- Ground rail of a parking leg. Two of them, one at each end, keep a lifter upright on site.
- Datum: the rail's middle.
- A 40 mm square post, leaning at 30° across the rail, stands on top at the datum. Its footprint is 46 mm across the rail.
- Two 25 mm square braces come down at 140 mm to either side.
- Each rail carries 0.6 kN, and should press on soft ground with no more than 25 kPa.
- The rail's top is 20 mm above the ground.
- It stands in mud and rain; 400 a year are needed.

Ground pressure sets the area: 0.6 kN at 25 kPa needs 0.024 m². A rail 50 mm wide just takes the post's 46 mm footprint, so it has to be at least 480 mm long. I make it 550 mm, for about 22 kPa once its rounded edges have sunk in, and it then reaches 275 mm to each side against tipping.

Flat 50 × 20 × 2 tube in S235 is enough. Beyond each brace 135 mm of rail overhangs, and the ground bends it by about 10 N m, which is 6 MPa.

The rail is only sawn square. It has no holes, because both ends are open and let plating liquid and rain run out. It is welded to the post and braces and zinc plated with them.

The part in FreeCAD (millimetres):

```python
"""Leg foot."""

import FreeCAD as App
import Part
from FreeCAD import Vector

FOOT_WALL = 2
FOOT, FOOT_LENGTH = (50, 20), 550


def rounded(width, height, radius, start, end):
    bar = Part.makeBox(end - start, width, height, Vector(start, -width / 2, -height / 2))
    return bar.makeFillet(radius, [e for e in bar.Edges if e.BoundBox.XLength > 1])


def stock(w, h, wall, start, end):
    """A length of hollow section along x (EN 10219, corner radius two walls)."""
    r = 2 * wall
    outside = rounded(w, h, r, start, end)
    inside = rounded(w - 2 * wall, h - 2 * wall, r - wall, start, end)
    return outside.cut(inside)


LEG_FOOT = stock(*FOOT, FOOT_WALL, -FOOT_LENGTH / 2, FOOT_LENGTH / 2)

result = LEG_FOOT
Part.show(result)
```
